A plastic cover closes the end of a robot joint, and this seal keeps dust and splashes out between the two.

- The joint's barrel is 150 mm outside and 142 mm inside. Its end is cut flat at a slant, rising 47 mm across the 150 mm, and the seal lies on that cut.
- With the cover screwed down, 2.0 mm is left between cut and cover, measured square to the cut.
- The cover is plastic and held by six M3 screws at only 0.4 N m, so the seal must not push hard.
- The seal must not show outside the barrel.
- It is replaced when the cover is opened for service.
- IP54, indoors; 3,000 a year.

A low closing force rules out solid rubber, so this is closed-cell foam, 3 mm thick. The 2.0 mm gap squeezes it by a third, which closes its surface against water without bowing the cover.

A slanted cut through a round barrel is an ellipse. The slant stretches one axis by √(1 + (47/150)²) = 1.048, so the outside measures 149.6 × 156.8 mm. A round ring of 149.6 mm would fall 3.6 mm short at each end of the long axis and would have to be pulled into place.

The band is 3.2 mm wide on the short axis. It lies 0.2 mm inside the barrel's outer edge and stays on the 4 mm wall. Being flat, it is die cut from sheet in one stroke.

CAD program (CadQuery, mm):

```python
"""Large cap gasket."""

import math
import cadquery as cq

JOINT_SIZES = dict(
    r=(75, 58, 45),  # barrel and port
    rim_low=(125, 93, 79),  # slanted rim, opposite the port
    rim_high=(172, 131, 111.5),  # slanted rim, over the port
)
GASKET_T = 3
GASKET_WIDE = 3.2


class Size:
    """One column of JOINT_SIZES."""

    def __init__(self, column):
        for key, values in JOINT_SIZES.items():
            setattr(self, key, values[column])


LARGE = Size(0)


def gasket_stretch(s):
    return math.hypot(1, (s.rim_high - s.rim_low) / (2 * s.r))


s = LARGE

outer, inner = s.r - 0.2, s.r - 0.2 - GASKET_WIDE
gasket = (
    cq.Workplane("XY")
    .ellipse(outer * gasket_stretch(s), outer)
    .ellipse(inner * gasket_stretch(s), inner)
    .extrude(GASKET_T)
)

result = gasket
```
